- Skin for a robot's flanks and round rear; wiped with alcohol; 20 a year.
- Datum: floor, midway between axles; x rearward, z up.
- Frame faces: y = ±113.5, from x = −210 to 173, then a half circle. Lid seal at z = 354.4.
- Frame threads M4, each flank: (−198.5, 344.4), (169, 344.4), (−198.5, 93).
- Bearing noses, 36 mm, protrude at x = ±153, z = 50. Wheels, already fitted, start at y = ±123.8 with their screw heads.
- Right flank: battery 166 wide, straps to z = 161; door screws M4, x = ±104, z = 95 and 180; M12 at z = 290, x = −78, −30, 18, 62, and z = 250, x = −54, 40; M22 (150, 290); 60 mm fan (−155, 280); lead (−77.5, 210).
- Left flank: M12 (20, 46); lead (−77.5, 34.5).
- Rear (degrees, z): M12 (0, 170), (0, 338); M22 (55, 312); angled sensors (±60, 215), (±77, 155), (±77, 262).

One sheet makes both flanks and the rear, so there is no seam at the back to trap dirt. Stainless 304 bears the alcohol unpainted. At 1.5 mm it rolls easily to the 115 mm outer radius. The blank is about 2 × 383 + π × 114.25 = 1125 mm long, and most openings are cut while it is flat.

The bearing noses and wheels are already there, so the skin must come down from above. Its four nose openings are therefore notches, 40 mm wide and open at the bottom, with 2 mm round each nose. The skin passes inside the wheels with nearly 9 mm to spare.

The battery's doorway is 180 mm wide and reaches z = 186, clear of the straps. It too is open below, so the battery slides in without a step. The M4 holes are 5 mm, to take up scatter from rolling.

The model, in build123d:

```python
"""Wrapper. Both flanks and the round end in one rolled sheet."""

import math
from build123d import *

CLEAR = {2.5: 2.9, 3: 3.4, 4: 4.5, 5: 5.5, 12: 12.3, 22: 22.3}
WHEELBASE = 306
WHEEL_D = 100
AXLE_Z = WHEEL_D / 2
MOUNT_NOSE_D = 36
TUB_W, TUB_T, FRONT_X, END_X, TUB_Z0, DECK_Z = 230, 1.5, -210, 173, 27, 358
LID_T = 2
HUB_NOTCH = MOUNT_NOSE_D + 4
LID_SPACER = (4.3, 12, 1.6)
GASKET_GAP = LID_SPACER[2]
RIM_Z = DECK_Z - LID_T - GASKET_GAP
INNER_Y = TUB_W / 2 - TUB_T
PROFILE = 20
POST_X = (FRONT_X + TUB_T + PROFILE / 2, -104, 104)
RAIL_Z = RIM_Z - PROFILE / 2
FLANK_SCREWS = [(POST_X[0], RAIL_Z), (169, RAIL_Z), (POST_X[0], 93)]
SILL_MOTION_AT = (20, 46)  # the near flank's motion detector, which also clamps the wrapper's foot to the battery tray
STRIP_Z = {-1: 34.5, 1: 210}
STRIP_LEAD_X = -77.5
STRIP_OUTLET = (5, 7)
DOORWAY = 180
DOORWAY_TOP = 186
DOOR_SCREW_Z = (95, 180)
FLANK_FITTINGS = {"Aerial": (-78, 290), "Wi-Fi aerial": (-30, 290), "Motion detector": (18, 290), "Charge socket": (62, 290), "Main switch": (150, 290)}
TUB_FAN_AT = (-155, 280)
FLANK_RANGE_AT = [(-54, 250), (40, 250)]
END_RANGE_AT = (0, 170)
END_MOTION_AT = (0, 338)
STOP_AT = (55, 312)  # emergency stop, beside the operator panel on the lid; the round end hides this spot from the UV-C window of the mast above the lid
DROP_Z, DROP_Y, DROP_ROUND, DROP_TILT, DROP_SWING = 245, 72, (60, 215), 55, 35
DROP_WINDOW = (22, 12)
DROP_SEAT = 17
DROP_EARS = 34
SIDE_DROP_ROUND = 77
SIDE_DROPS = {"near": (155, (WHEELBASE / 2, 310), DROP_SEAT, DROP_WINDOW[0]), "far": (262, (-WHEELBASE / 2, 400), 32, 30)}  # height, spot on the floor, seat and window's length
FAN_HOLES = 50
FAN_THROAT = 57
X = Vector(1, 0, 0)
Z = Vector(0, 0, 1)
SIDES = (-1, 1)


def grid(width, length, centre=(0, 0)):
    return [(centre[0] + i * width / 2, centre[1] + j * length / 2) for i in SIDES for j in SIDES]


def upright(point, way):
    """A place at point on a wall; its z axis points along way, and y is up."""
    return Location(Plane(point, x_dir=Z.cross(way), z_dir=way))


def on_end(spot, depth=0):
    """A place on the round end, depth under its skin."""
    way = X.rotate(Axis.Z, spot[0])
    return upright(Vector(END_X, 0, spot[1]) + way * (TUB_W / 2 - depth), way)


def deck_outline(inset=0.0, front=None):
    """The tub's D-shaped plan, drawn in by inset."""
    half, front = TUB_W / 2 - inset, FRONT_X + inset if front is None else front
    with BuildSketch(mode=Mode.PRIVATE) as plan:
        with BuildLine():
            Polyline((END_X, half), (front, half), (front, -half), (END_X, -half))
            ThreePointArc((END_X, -half), (END_X + half, 0), (END_X, half))
        make_face()
    return plan.sketch


def aimed(place, spot):
    """The tilt and the swing that send a beam from place to a spot on the floor."""
    way = Plane(place).to_local_coords(Vector(spot)).normalized()
    return math.degrees(math.acos(way.Z)), math.degrees(math.atan2(way.X, -way.Y))


def drop_ears(piece):
    """Where a drop sensor's socket is screwed to a flat wall or to the round end."""
    curved, _, swing, _, _ = DROP_KINDS[piece]
    spots = [X.rotate(Axis.Z, swing) * s * DROP_EARS / 2 for s in SIDES]
    return [Pos(0, p.Y, -INNER_Y) * Rot(0, math.degrees(p.X / INNER_Y), 0) * Pos(0, 0, INNER_Y) if curved else Pos(p) for p in spots]


def drop_openings(k):
    """The k-th drop sensor's window and screw holes."""
    piece, place = DROPS[k]
    _, tilt, swing, _, window = DROP_KINDS[piece]
    with BuildPart(mode=Mode.PRIVATE) as openings:
        with BuildSketch(Plane(place * Rot(0, 0, swing))), Locations((0, -TUB_T / 2 * math.tan(math.radians(tilt)))):
            SlotOverall(window, DROP_WINDOW[1], rotation=90)
        extrude(amount=2 * TUB_T, both=True)
        with Locations(*DROP_FIXINGS[k]):
            Cylinder(CLEAR[3] / 2 + 0.2, 4 * TUB_T)
    return openings.part


BARRELS = {"Stop button": (22, 42, [(15, 0), (15, 6), (10, 6), (10, 14), (20, 14), (20, 22), (15, 27)]),
           "Main switch": (22, 42, [(15, 0), (15, 6), (12, 8), (10, 20)]),
           "Charge socket": (12, 20, [(8.5, 0), (8.5, 2), (6, 2), (6, 9)]),
           "Motion detector": (12, 16, [(7.3, 0), (7.3, 1.5), (5, 1.5), (3.5, 4)]),
           "Aerial": (12, 16, [(18, 0), (18, 6), (12, 14)]),
           "Wi-Fi aerial": (12, 16, [(20, 0), (20, 8), (14, 15)]),
           "Lid socket": (22, 18, [(13.5, 0), (13.5, 2.5)]),
           "Lamp socket": (12, 14, [(8, 0), (8, 2)]),
           "Range sensor": (12, 36, [(8, 0), (8, 2)]),
           "Drop sensor": (12, 30, [(8, 0), (8, 2)]),
           "Panel button": (12, 24, [(7.5, 0), (7, 1.5), (4.5, 1.5), (4.5, 2.2)])}
DOOR_HOLES = [(x, z) for x in POST_X[1:] for z in DOOR_SCREW_Z]
SIDE_SOCKETS = {f"{hand} {kind} socket": (on_end((s * SIDE_DROP_ROUND, z), TUB_T), (x, s * y), *sizes)
                for kind, (z, (x, y), *sizes) in SIDE_DROPS.items() for hand, s in zip(("Left", "Right"), SIDES)}
DROP_KINDS = {**{piece: (curved, DROP_TILT, 0, DROP_SEAT, DROP_WINDOW[0]) for piece, curved in (("Front sensor socket", False), ("Rear sensor socket", True))},
              **{piece: (True, *aimed(place, spot), *sizes) for piece, (place, spot, *sizes) in SIDE_SOCKETS.items()}}
DROPS = [*(("Front sensor socket", upright((FRONT_X + TUB_T, s * DROP_Y, DROP_Z), -X) * Rot(0, 0, -s * DROP_SWING)) for s in SIDES),
         *(("Rear sensor socket", on_end((s * DROP_ROUND[0], DROP_ROUND[1]), TUB_T)) for s in SIDES), *((piece, place) for piece, (place, *_) in SIDE_SOCKETS.items())]
DROP_FIXINGS = [[place * ear for ear in drop_ears(piece)] for piece, place in DROPS]

near, far = Plane.XZ.offset(INNER_Y), Plane.XZ.offset(-TUB_W / 2)
with BuildPart() as wrapper:
    with BuildSketch(Plane.XY.offset(TUB_Z0)):
        add(deck_outline())
        add(deck_outline(TUB_T, FRONT_X - 1), mode=Mode.SUBTRACT)
    extrude(amount=RIM_Z - TUB_Z0)
    with BuildSketch(near, far):
        with Locations(*FLANK_SCREWS):
            Circle(CLEAR[4] / 2 + 0.25)
        with Locations(*((s * WHEELBASE / 2, AXLE_Z - HUB_NOTCH / 2) for s in SIDES)):
            SlotCenterToCenter(HUB_NOTCH, HUB_NOTCH, rotation=90)
    extrude(amount=TUB_T, mode=Mode.SUBTRACT)
    with BuildSketch(near):
        with Locations(SILL_MOTION_AT):
            Circle(CLEAR[12] / 2)
        with Locations((STRIP_LEAD_X, STRIP_Z[-1])):
            RectangleRounded(*STRIP_OUTLET, 0.5)
    extrude(amount=TUB_T, mode=Mode.SUBTRACT)
    with BuildSketch(far):  # battery's doorway, controls and air inlet
        RectangleRounded(DOORWAY, 2 * DOORWAY_TOP, 6)
        with Locations(*DOOR_HOLES):
            Circle(CLEAR[4] / 2 + 0.25)
        with Locations((STRIP_LEAD_X, STRIP_Z[1])):
            RectangleRounded(*STRIP_OUTLET, 0.5)
        with Locations(*FLANK_RANGE_AT):
            Circle(CLEAR[12] / 2)
        for name, spot in FLANK_FITTINGS.items():
            with Locations(spot):
                Circle(CLEAR[BARRELS[name][0]] / 2)
        with Locations(TUB_FAN_AT):
            Circle(FAN_THROAT / 2)
        with Locations(*grid(FAN_HOLES, FAN_HOLES, TUB_FAN_AT)):
            Circle(CLEAR[3] / 2)
    extrude(amount=TUB_T, mode=Mode.SUBTRACT)
    for d, spots in ((12, [END_RANGE_AT, END_MOTION_AT]), (22, [STOP_AT])):
        with Locations(*map(on_end, spots)):
            Hole(CLEAR[d] / 2, 3 * TUB_T)
    for k in range(2, len(DROPS)):
        add(drop_openings(k), mode=Mode.SUBTRACT)

result = wrapper.part
```
